- Stops a magnetically held pump shaft when it rises too far, by touching a dry ball bearing that stands still until then. It also sets the height of a thrust disc on the shaft.
- Datum: the bearing's lower face. Its inner ring has a bore of 15 mm; only that ring may be touched.
- The shaft's shoulder, 14.7 mm across, lies 0.15 mm below datum, and the touch must come after that same 0.15 mm. Below it the shaft is 10.01 mm.
- The disc's upper face belongs 13.4 mm below datum, midway between two magnets. Tolerances of the parts around shift this from pump to pump.
- An M6 screw under the disc clamps everything against the shoulder with about 5 kN.
- A fixed bore of 20 mm surrounds the part; the shaft can move 0.2 mm sideways.
- Touches: at 48,000 rpm, up to 350 N, at least four between services, without lubricant. The part comes off at each bearing change.
- Up to 120 °C, in vacuum. Make 1,000 a year.

At a touch, a face turning at 48,000 rpm rubs on a ring at rest, without lubricant. The sleeve is therefore 420 stainless, turned, hardened and ground; a soft face would score.

Its length is 13.4 − 0.15 = 13.25 mm. This size is ground to suit each pump, because a plain ring is easier to correct than the shaft or the magnets.

The top face does two jobs. Its inner part sits on the shaft's shoulder, where the clamp gives 5,000 N on 81 mm², or 62 MPa. Its outer part reaches past the 14.7 mm shoulder and under the bearing's inner ring. An outside of 18 mm gives that overlap and still leaves 1 mm to the fixed bore, or 0.8 when the shaft has moved aside.

The bore is 10.02 mm, 0.01 loose on the shaft: close enough to stay centred, and free to slide off at a bearing change. A 0.3 mm chamfer at its top end, which goes on first, guides it onto the shaft.

The part in OpenSCAD (millimetres):

```openscad
// Stop sleeve. Hardened, to land on the touchdown bearing; its length is ground to suit, to centre the thrust disc between the two magnets.
// z = 0 is the face that sits on the disc, and z points up; the brief's datum, the bearing's lower face, is at z = 13.4.

$fn = 96;

LANDING = 0.15;
SHAFT_D = 18;
TAIL_D = 10;
DISC_PRESS = 0.01;
HOUSING_Z = 44;
CUP_H = 13;
DISC_T = 5;
AXIAL_GAP = 0.4;
DISC_Z = HOUSING_Z - CUP_H - AXIAL_GAP - DISC_T;
HUB_TOP = HOUSING_Z - LANDING;

stock = 0;

bore = TAIL_D + 2 * DISC_PRESS - 2 * stock;
top = HUB_TOP - DISC_Z - DISC_T + stock;

outer_chamfer = 0.2 + stock;
bore_chamfer = 0.3 + 2 * stock;

rotate_extrude()
    polygon([
        [bore / 2, -stock],
        [SHAFT_D / 2, -stock],
        [SHAFT_D / 2, top - outer_chamfer],
        [SHAFT_D / 2 - outer_chamfer, top],
        [bore / 2 + bore_chamfer, top],
        [bore / 2, top - bore_chamfer]
    ]);
```
